A fibre-optic alignment station holds a lens by its tip in mid-air. This part joins the gripper plate to the tilt table behind it. Datum: the lens tip, x level and away from the fibre, z up, in mm.

- The table's face lies 82 from the tip, and its normal rises towards the tip at 34° to level. Its M3 threads form a 42 square, centred 7 up the slope from the tip's perpendicular.
- The gripper plate lies level, underside at z −6.5. It has M3 screws at x 41, y ±7.5, and 3 mm dowel holes at (34, −7.5) and (48, 7.5).
- Keep clear: everything above z −6.5, everything nearer than x 25, and more than 35 down the slope from the square's centre.
- It tilts ±8° with 0.2 kg at the tip, which may sag 1 µm at most through this part.
- We make 30 stations a year.

Sag decides the section. Taken as a cantilever 75 mm long with 2 N at its end, a 7 mm web 50 mm wide would bend about 3 µm. A 31 mm neck of the same width bends 0.03 µm, so stiffness is settled by a shape that is also easy to cut.

The arm is one piece of 6061. Its profile is constant over the 50 mm width and is milled from the side, except for the two steps beside the neck. A cutter from the side would leave a radius in their inside corners, so they are milled square to the foot, in the same clamping as the counterbores, with an end mill that reaches 35 mm down the neck. The foot is 52 mm along the slope and 7 mm thick, with counterbores for four M3 screws. The neck leaves it square to the table, 1 mm clear of the nearest counterbores, so a key reaches every screw in a straight line.

On top, a level seat runs from x 29.5 to 52.6. It has two M3 threads and two press-fit dowel seats set diagonally, so the gripper plate returns to the same place after it has been off. The nose stops at x 29.5, which leaves the joint open.

CAD program (build123d, mm):

```python
"""Arm."""

import math
from collections import namedtuple
from types import SimpleNamespace as Sizes
from build123d import *

PITCH = {2: 0.4, 2.5: 0.45, 3: 0.5, 4: 0.7, 5: 0.8, 6: 1, 8: 1.25}
CLEARANCE = {2: 2.4, 2.5: 2.9, 3: 3.4, 4: 4.5, 5: 5.5, 6: 6.6}
RECESS = {2: 4.3, 2.5: 5, 3: 6, 4: 8, 5: 9.5, 6: 11}
SUNK = {2: 2.2, 2.5: 2.7, 3: 3.2, 4: 4.5, 5: 5.5, 6: 6.5}  # depth of a recess that just hides the head
DOWEL = Sizes(press=0.02, slip=0.02, spare=0.8)  # ISO 2338: tight in one piece, a slip fit in the other
WORK = Vector(-45, -62.5, 183)
MOTOR_28 = Sizes(side=28, long=34, corner=1, waist=2.5, caps=(7, 8), holes=23, bolt=2.5, bolt_long=35, grip=3.6, pilot=22, shaft=5, out=8.5, rotor=15, knob=12, outlet=3)  # NEMA 11
MOTOR_42 = Sizes(side=42, long=50, corner=2, waist=2, caps=(8, 8), holes=31, bolt=3, bolt_long=50, grip=4.5, pilot=22, shaft=5, out=8.5, rotor=25, knob=12, outlet=0)  # NEMA 17
ROLLER_RAIL = Sizes(long=60, wide=5.5, high=6, gap=0.5, roller=1.4, holes=(-22.5, 22.5), y=15.75, seat=2, shoulder=2.5, preload_gap=0.2)  # crossed-roller guide, size 2
WORM = Sizes(long=10, shank=5, room=0.4, tail=3)
ARC = Sizes(split=9, gap=0.3, top=4, floor=2, roller=4.3, rail=5, bay=8, wall=5, wall_over=5.7, end=4, boss_z=16.5, boss=6, board_z=6.6,
            rail_thread=4.5, mount_thread=5, pin=2.5)
YAW = Sizes(side=60, axis=11, pivot=143, foot=0, swing=5, module=0.9, teeth=282, lead_angle=5.82, neck=14, sector=14, rail_y=19.25, rail_long=54, face=52, motor=MOTOR_28,
            mount=(39, 20), bolt=3, bolt_long=12, table=(44, 18), ridge=(-30, 27), preload=32, preload_z=14.5, end_wide=27, end_screws=20, end_pins=(10, 2.6), knob=True)
PITCH_STAGE = Sizes(side=50, axis=6, pivot=102, foot=7, swing=8, module=0.7, teeth=263, lead_angle=5.77, neck=12, sector=17, rail_y=12.25, rail_long=34, face=57, motor=MOTOR_42,
                    mount=(22, 43), bolt=2.5, bolt_long=10, table=(42, 42), ridge=(-25, 20), preload=18, preload_z=12.5, end_wide=50, end_screws=18, end_pins=(43, 7.5), knob=False)
for g in (YAW, PITCH_STAGE):
    g.floor, g.ceiling, g.high = g.axis - ARC.floor, g.axis + 10, g.axis + 10 + ARC.top
    g.lead = math.pi * g.module / math.cos(math.radians(g.lead_angle))
    g.pitch_r = g.lead * g.teeth / math.tau
    g.worm_d = 2 * (g.pivot - g.axis - g.pitch_r)
    g.trough = round(g.worm_d / 2 + g.module + WORM.room, 1)
    g.roller_r = g.pivot - g.floor - ARC.roller
    g.rail_screws = (g.foot - g.rail_long / 2 + 5, g.foot + g.rail_long / 2 - 5)
    g.far = -g.side / 2 - ARC.end
    g.shoulder, g.skirt = (g.rail_y + side * (ROLLER_RAIL.gap / 2 + ARC.rail) for side in (-1, 1))
    g.cheek = g.skirt + 0.5
YAW.stop = Sizes(way=-1, angle=6.1, long=4, y=(8, 13), bottom=13)
PITCH_STAGE.stop = Sizes(way=1, angle=9, long=10, y=(4.5, 6.5), bottom=7.5)
INCLINE = 34
ARM = Sizes(foot=26, foot_thick=7, neck=(-14, 17), nose=-15.5, wide=50)
HOLDER = Sizes(x=(1.5, 61.5), wide=25, thick=6.5, screw_x=41, screws=15, pin=3, pins=14, pin_sunk=6.5)
FUNNEL = 60  # full angle of a funnel-shaped mouth, in degrees; this part has none
UP, DOWN, RIGHT, LEFT, BACK, FRONT = (Vector(v) for v in ((0, 0, 1), (0, 0, -1), (1, 0, 0), (-1, 0, 0), (0, 1, 0), (0, -1, 0)))
CUT = Mode.SUBTRACT
STANDING = (Align.CENTER, Align.CENTER, Align.MIN)
Bore = namedtuple("Bore", "kind at way d depth through pitch")
BORES = []  # every hole that has been drawn, for the drilling programs


def span(width, middle=0):
    return middle - width / 2, middle + width / 2


def corners(long, wide, z):
    return [(x, y, z) for x in span(long) for y in span(wide)]


def facing(at, way):
    return Plane(Vector(at), z_dir=way).location


def take_out(bores):
    """Cuts a pattern of like holes. A blind thread is drilled 1.6 pitches deeper than it is tapped."""
    kind, _, way, d, depth, through, pitch = bores[0]
    with Locations(*[facing(bore.at, way) for bore in bores]):
        if kind in ("sink", "funnel"):
            Cone(d / 2, d / 2 - depth * (tan(FUNNEL / 2) if kind == "funnel" else 1), depth, align=STANDING, mode=CUT)
        else:
            Cylinder(d / 2, depth, align=STANDING, mode=CUT)
        if kind == "tap" and not through:
            Cylinder((d - pitch) / 2, depth + 1.6 * pitch, align=STANDING, mode=CUT)


def hole(kind, points, way, d, depth, through=False, pitch=0):
    bores = [Bore(kind, Vector(p), way, d, depth, through, pitch) for p in points]
    BORES.extend(bores)
    take_out(bores)


def drill(points, way, d, depth, through=True):
    hole("drill", points, way, d, depth, through)


def spotface(points, way, d, depth):
    hole("flat", points, way, d, depth)


def countersink(points, way, d, mouth):
    hole("sink", points, way, mouth, (mouth - d) / 2)


def ream(points, way, d, depth, through=True, lead_in=0.3):
    hole("ream", points, way, d, depth, through)
    if lead_in:
        countersink(points, way, d, d + 2 * lead_in)


def pin_seat(points, way, d, sunk):
    ream(points, way, d - DOWEL.press, sunk + DOWEL.spare, through=False, lead_in=0.2)


def tap(points, way, m, depth, through=False, pitch=None):
    hole("tap", points, way, m, depth, through, pitch or PITCH[m])


def counterbore(points, way, m, depth, seat=None):
    drill(points, way, CLEARANCE[m], depth)
    spotface(points, way, RECESS[m], seat or SUNK[m])


def sin(angle):
    return math.sin(math.radians(angle))


def cos(angle):
    return math.cos(math.radians(angle))


def tan(angle):
    return math.tan(math.radians(angle))


NORMAL, UPHILL = Vector(-cos(INCLINE), 0, sin(INCLINE)), Vector(sin(INCLINE), 0, cos(INCLINE))
PITCH_AT = WORK - NORMAL * PITCH_STAGE.pivot + UPHILL * PITCH_STAGE.foot
ARM_TOP = WORK.Z - HOLDER.thick
HOLDER_PINS = [(x, y, -HOLDER.thick) for x, y in zip(span(HOLDER.pins, HOLDER.screw_x), span(HOLDER.screws))]


def on_incline(up, out, y=0):
    return PITCH_AT + UPHILL * up + NORMAL * out + BACK * y


def side_view(point):
    return point.X, point.Z


low, high = PITCH_STAGE.high, PITCH_STAGE.high + ARM.foot_thick
under, over = on_incline(ARM.neck[0], high), on_incline(ARM.neck[1], high)
outline = [on_incline(-ARM.foot, low), on_incline(ARM.foot, low), on_incline(ARM.foot, high), over, over + NORMAL * ((ARM_TOP - over.Z) / NORMAL.Z),
           Vector(ARM.nose, 0, ARM_TOP), under + NORMAL * ((ARM.nose - under.X) / NORMAL.X), under, on_incline(-ARM.foot, high)]
with BuildPart() as arm:
    with BuildSketch(Plane.XZ):
        Polygon(*[side_view(p - WORK) for p in outline], align=None)
    extrude(amount=ARM.wide / 2, both=True)
    counterbore([on_incline(up, high, y) - WORK for up, y, _ in corners(*PITCH_STAGE.table, 0)], -NORMAL, 3, ARM.foot_thick)
    tap([(HOLDER.screw_x, y, -HOLDER.thick) for y in span(HOLDER.screws)], DOWN, 3, 6.5)
    pin_seat(HOLDER_PINS, DOWN, HOLDER.pin, HOLDER.pin_sunk)

result = arm.part
```
